Design the shaft of a 100 W servo motor. Positions are measured from the mounting face, "behind" being into the motor.

- Output: 8 h6, plain, ending 25 ahead. A pulley pushed home must clear the bracket, which stands 3 ahead and has a hole of 10.6 mm round the shaft there.
- Front bearing: bore 10, inner ring 15.1 outside, from 7.5 behind to 0.5 ahead; a DIN 471 circlip holds it in front.
- Rotor core: bore 12, from 15.7 to 29.7 behind.
- A fixed hole of 12.4 mm, from 38 to 45 behind.
- Brake hub: bore 10 with a flat 4.4 from the axis, from 59.1 to 63.6 behind, bonded.
- Rear bearing: bore 8, from 64 to 71 behind.
- Encoder hub: bore 6, stopping 74.5 behind, held by M2.5 set screws 81.1 behind. A circuit board crosses the axis 84.4 behind.
- Loads: 78 N sideways 20 ahead, 49 N thrust, 0.955 N m, 5,000 rpm.
- 20,000 a year.

Eight diameters on one axis call for turning; the journals are then ground between centres. C45 is ample: the worst bending is at the step to the 8 mm output, 78 x 16.5 / 50 = 26 MPa.

The diameters climb from both ends to one 13.6 mm collar. The rotor core is pressed on from the rear and the front bearing from the front, and each stops against it. The core's seat is knurled to 12.04 mm. Behind it the neck drops to 11.8 mm, which lets the core pass and leaves 0.3 mm in the fixed hole.

The brake hub's seat is 9.94 mm, a sliding fit for the bond, with a flat milled 4.37 mm from the axis to carry the torque. Its rear shoulder also stops the rear bearing. The next shoulder stops the encoder hub on the 5.99 mm stub.

In front, the 10 mm journal ends 3.5 mm ahead of the face, so a pulley stops 0.5 mm clear of the bracket.

The model, in FreeCAD:

```python
"""Shaft, output end up. z = 0 is its rear end, 83 behind the mounting face; the Z_ heights count from the motor's floor, 91 behind that face."""

import FreeCAD as App
import Part
from FreeCAD import Vector
from math import radians, tan

COVER_L, HOUSING_L, MID_L, FRAME_L, FRONT_L = 19.5, 28.5, 8, 26, 9
Z_HOUSING = COVER_L
Z_MID = Z_HOUSING + HOUSING_L
Z_FRAME = Z_MID + MID_L
Z_FRONT = Z_FRAME + FRAME_L
Z_FACE = Z_FRONT + FRONT_L
LEAD = 0.3
PILOT_H = 3
OUTPUT_D, OUTPUT_L = 7.995, 25
FRONT_BEARING, REAR_BEARING = (10, 15.1, 26, 8), (8, 12.5, 22, 7)
Z_FRONT_BEARING, Z_REAR_BEARING = 83.5, 20
CLIP_GROOVE_D = 9.6
CLIP_GROOVE_W = 1.1
SHEET = 0.5
SHEETS = 28
Z_STACK = 61.3
STACK = SHEET * SHEETS
CORE_BORE = 12
Z_YOKE = 46
YOKE_L = 11
BRAKE_GAP = 0.15
ARMATURE_T = 2.6
HUB_L = 4.5
HUB_BORE = 10
HUB_FLAT = 4.4
H_ARMATURE = YOKE_L + BRAKE_GAP
H_DISC = H_ARMATURE + ARMATURE_T
H_HUB = H_DISC + 0.35
Z_ENCODER = 17.5
H_DISC_HUB = 1
STUB_D = 6
STUB_L = 8.5
Z_SHAFT = Z_ENCODER - H_DISC_HUB - STUB_L
SHOULDER_PROUD = 0.5  # a pulley that is pushed home stays clear of the bracket
SHAFT_STEPS = {
    "stub": (STUB_D - 0.01, Z_SHAFT + STUB_L),
    "rear journal": (REAR_BEARING[0] + 0.005, Z_REAR_BEARING + REAR_BEARING[3]),
    "hub seat": (HUB_BORE - 0.06, Z_YOKE - H_HUB),  # with a flat, and bonded: a press fit would split the sintered hub
    "core neck": (11.8, Z_STACK - 1),
    "core seat": (CORE_BORE + 0.04, Z_STACK + STACK),  # knurled
    "collar": (13.6, Z_FRONT_BEARING),
    "front journal": (FRONT_BEARING[0] + 0.005, Z_FACE + PILOT_H + SHOULDER_PROUD),
    "output": (OUTPUT_D, Z_FACE + OUTPUT_L),
}
SHAFT_L = Z_FACE + OUTPUT_L - Z_SHAFT
SHAFT_FLAT, TIP_CHAMFER, CENTRE_D = HUB_FLAT - 0.03, 0.5, 2.4


def half_section(*points):
    """A face to revolve about Z, through points (r, z)."""
    corners = [Vector(r, 0, z) for r, z in points]
    return Part.Face(Part.makePolygon(corners + corners[:1]))


def annulus(outside, inside, height, z=0):
    base = Vector(0, 0, z)
    return Part.makeCylinder(outside / 2, height, base).cut(Part.makeCylinder(inside / 2, height, base))


def shaft_line():
    """The shaft's outline (r, z) from the rear end to the tip, with a lead-in on each step."""
    steps = [(d / 2, top - Z_SHAFT) for d, top in SHAFT_STEPS.values()]
    line = [(steps[0][0] - LEAD, 0), (steps[0][0], LEAD)]
    for (r, z), (after, _) in zip(steps, steps[1:]):
        if abs(after - r) < LEAD:
            line += [(r, z - 0.5), (after, z)]
        elif after > r:
            line += [(r, z), (after - LEAD, z), (after, z + LEAD)]
        else:
            line += [(r, z - LEAD), (r - LEAD, z), (after, z)]
    return line + [(OUTPUT_D / 2, SHAFT_L - TIP_CHAMFER), (OUTPUT_D / 2 - TIP_CHAMFER, SHAFT_L)]


Z_CLIP = Z_FRONT_BEARING + FRONT_BEARING[3]
CENTRE_L = CENTRE_D / 2 / tan(radians(30))

section = half_section((0, CENTRE_L), (CENTRE_D / 2, 0), *shaft_line(), (CENTRE_D / 2, SHAFT_L), (0, SHAFT_L - CENTRE_L))
shaft = section.revolve(Vector(0, 0, 0), Vector(0, 0, 1), 360)

# Circlip groove, and the flat that drives the brake's hub
shaft = shaft.cut(annulus(12, CLIP_GROOVE_D, CLIP_GROOVE_W, Z_CLIP - Z_SHAFT))
flat_top = SHAFT_STEPS["hub seat"][1] - Z_SHAFT
shaft = shaft.cut(Part.makeBox(HUB_BORE, HUB_BORE, HUB_L + 1, Vector(SHAFT_FLAT, -HUB_BORE / 2, flat_top - HUB_L - 1)))

result = shaft.removeSplitter()
Part.show(result)
```
